A small tracked robot needs two of these a year, each hanging one track's drive servo and idler axle under a flat deck whose underside is 55 mm above the floor. Measured from the deck's underside at the track's middle, both axles lie 31 mm down and 42 mm to either side; the track's centre plane runs 15 mm outside the mounting face, and the idler's M4 screw must shift 2 mm each way to tension the track. The servo has a 40.6 × 20 mm case, reaching from its shaft towards the middle, with holes 48 × 10 mm apart and its shaft 10 mm off centre; the deck's M3 holes lie 15 mm inboard of the mounting face, at 26.5 and 53 mm either side of the middle. In the worst case the floor pushes one track sideways with 38 N, and 5 mm of ground clearance must remain.

Servo, axle and deck meet at a right angle, so one bent strip does the job: 2 mm aluminium 5052, laser cut, with a single bend, then tumbled and anodised. The web is 128 mm long and 46 mm deep, which leaves 9 mm to the floor.

The servo's window is 41.2 × 20.6 mm, 0.3 mm clear all round, so the case slides in from behind and its flange bears on the web. The idler's hole is a slot 4.5 mm wide and 8.5 mm long, for the 2 mm of tension each way.

A second window, 30 × 26 mm, lightens the middle. It leaves about 57 mm of metal at the level of the servo window's edge, 34 mm above the floor. There the side push gives 38 × 34 / (57 × 2² / 6) = 34 MPa, low for this alloy. The flange is 22 mm wide, with four 3.4 mm holes in line.

CAD program (CadQuery, mm):

```python
"""Track frame. Upside down: the flange lies on z = 0 against the deck, and the web stands on y = 0."""

import math
import cadquery as cq

SIDES = (-1, 1)
M3_CLEAR = 3.4
M4_CLEAR = 4.5
DECK_T = 5
LOWER_TOP = 60
LOWER_UNDER = LOWER_TOP - DECK_T
SERVO_L = 40.6
SERVO_W = 20
SERVO_SHAFT = 10
SERVO_FLANGE_T = 2.5
SERVO_HOLES = [(-SERVO_SHAFT + i * 24, j * 5) for i in SIDES for j in SIDES]  # their rubber grommets and eyelets are part of the flange
SERVO_WINDOW = (SERVO_L + 0.6, SERVO_W + 0.6)
HORN_FACE = 16.5
LINK_PITCH = 14
TEETH = 9
LINK_T = 7
PITCH_R = LINK_PITCH / 2 / math.sin(math.pi / TEETH)
AXLE_X, AXLE_Z = 3 * LINK_PITCH, PITCH_R + LINK_T / 2
TRACK_Y = 95  # the far track is the near one turned half round
TOOTH_T = 6
DRIVE_Y = TRACK_Y - TOOTH_T / 2 - HORN_FACE
FRAME_T, FRAME_L, FRAME_H, FRAME_FLANGE, FRAME_WINDOW = 2, 128, 46, 22, (30, 26)
FRAME_Y = DRIVE_Y + SERVO_FLANGE_T + FRAME_T
FRAME_SCREW_Y, FRAME_SCREW_X, FRAME_SPACER_X = 65, (-53, -26.5, 53), 26.5
TENSION_SLOT = 4


def bent_angle(width, foot, height, t, foot_r=1, top_r=1):
    """A strip bent about x at a radius of t, its free corners rounded: the foot lies along +y on z = 0, and the web stands on y = 0."""
    return (
        cq.Workplane("YZ")
        .moveTo(2 * t, 0)
        .lineTo(foot, 0)
        .lineTo(foot, t)
        .lineTo(2 * t, t)
        .tangentArcPoint((t, 2 * t), relative=False)
        .lineTo(t, height)
        .lineTo(0, height)
        .lineTo(0, 2 * t)
        .tangentArcPoint((2 * t, 0), relative=False)
        .close()
        .extrude(width / 2, both=True)
        .edges("|Z and >Y").fillet(foot_r)
        .edges("|Y and >Z").fillet(top_r)
    )


def window(x, z, size, r):
    """A window through the web, its corners rounded."""
    return (
        cq.Workplane("XZ", origin=(x, 0, z))
        .rect(*size)
        .extrude(-FRAME_T)
        .edges("|Y").fillet(r)
    )


axle = LOWER_UNDER - AXLE_Z
servo_holes = (
    cq.Workplane("XZ")
    .pushPoints([(-AXLE_X - x, axle + y) for x, y in SERVO_HOLES])
    .circle(M3_CLEAR / 2)
    .extrude(-FRAME_T)
)
tension_slot = (
    cq.Workplane("XZ", origin=(AXLE_X, 0, axle))
    .slot2D(TENSION_SLOT + M4_CLEAR, M4_CLEAR)
    .extrude(-FRAME_T)
)
flange_holes = (
    cq.Workplane("XY")
    .pushPoints([(x, FRAME_Y - FRAME_SCREW_Y) for x in (*FRAME_SCREW_X, FRAME_SPACER_X)])
    .circle(M3_CLEAR / 2)
    .extrude(FRAME_T)
)

frame = (
    bent_angle(FRAME_L, FRAME_FLANGE, FRAME_H, FRAME_T, 3, 3)
    .cut(window(SERVO_SHAFT - AXLE_X, axle, SERVO_WINDOW, 1))
    .cut(servo_holes)
    .cut(tension_slot)
    .cut(window(FRAME_WINDOW[0] / 2, FRAME_H / 2 + FRAME_T, FRAME_WINDOW, 6))
    .cut(flange_holes)
)

result = frame
```
